Both ends of a toothed belt, 16 mm wide with a 10 mm pitch, lie in the grooves of a clamp on a palletiser's sliding plate, and this part presses them down. The clamp is 140 mm long and is held by four M4 screws, 18 and 54 mm either side of its middle. From the screws' line, the belt's near edge is 13 mm to one side, and a fixed strip stands 6 mm to the other. The plate slides past this strip with 1 mm of sideways play each way. The clamp must shift 5 mm each way along the belt to match its teeth. The keeper and the screws are fitted from above through a 160 x 30 mm window, centred 10 mm from the screws' line towards the belt. The belt pulls 0.63 kN, at most 0.94 kN. There are two belts, so 120 are needed a year.

The teeth in the clamp's grooves carry the pull; the keeper only has to stop them climbing out. A flat plate does that, laser cut from 2 mm stainless sheet, which needs no coating.

The window decides the outline. At 140 x 29 mm the plate passes through a 160 x 30 mm opening and still covers the clamp's full length, so both belt ends are held over all their grooves. It stands 1.5 mm clear of the fixed strip; the sliding plate's play can take 1 mm of that and the screws' play in their slots 0.25 mm, which leaves 0.25 mm. It covers 11.5 mm of the belt's 16 mm width.

The screws stand still while the clamp shifts, so the keeper has four slots, 4.5 mm wide and 14.5 mm long, instead of holes. They allow 5 mm each way, one whole pitch in all, and any phase of the belt can be matched.

The model, in FreeCAD:

```python
"""Belt keeper."""

import FreeCAD as App
import Part
from FreeCAD import Vector

SIDES = -1, 1  # the Y sizes below count outward from the palletiser's centre plane; the part's origin lies on the screws' line, with the belt towards +Y
SERVICE_Y = 554
SERVICE_W = 30
BELT_PITCH = 10
CLAMP_L = 140
CLAMP_SCREW_Y = 544
CLAMP_SCREWS = (-54, -18, 18, 54)
BELT_KEEPER_T = 2
BELT_KEEPER_Y = [SERVICE_Y + s * (SERVICE_W - 1) / 2 for s in SIDES]  # it goes in through the window
CLEAR = {4: 4.5, 5: 5.5, 6: 6.6, 8: 9, 10: 11, 12: 13.5, 14: 15.5, 16: 17.5}  # ISO 273 medium holes


def both(size):
    return -size, size


def field(u, v, r):
    """A rectangle between the limits u and v, with round corners."""
    plate = Part.makeBox(u[1] - u[0], v[1] - v[0], BELT_KEEPER_T, Vector(u[0], v[0], 0))
    corners = [e for e in plate.Edges if abs(e.CenterOfMass.z - BELT_KEEPER_T / 2) < 1e-6]
    return plate.makeFillet(r, corners)


def clamp_slots():
    """The clamp slides by a whole tooth, so that the plate is set square whatever the phase of the two belts."""
    r = CLEAR[4] / 2
    slots = []
    for x in CLAMP_SCREWS:
        x0, x1 = x - BELT_PITCH / 2, x + BELT_PITCH / 2
        outline = Part.Wire([
            Part.LineSegment(Vector(x0, -r, 0), Vector(x1, -r, 0)).toShape(),
            Part.Arc(Vector(x1, -r, 0), Vector(x1 + r, 0, 0), Vector(x1, r, 0)).toShape(),
            Part.LineSegment(Vector(x1, r, 0), Vector(x0, r, 0)).toShape(),
            Part.Arc(Vector(x0, r, 0), Vector(x0 - r, 0, 0), Vector(x0, -r, 0)).toShape(),
        ])
        slots.append(Part.Face(outline).extrude(Vector(0, 0, BELT_KEEPER_T)))
    return Part.makeCompound(slots)


plate = field(both(CLAMP_L / 2), [v - CLAMP_SCREW_Y for v in BELT_KEEPER_Y], 2)
result = plate.cut(clamp_slots())
Part.show(result)
```
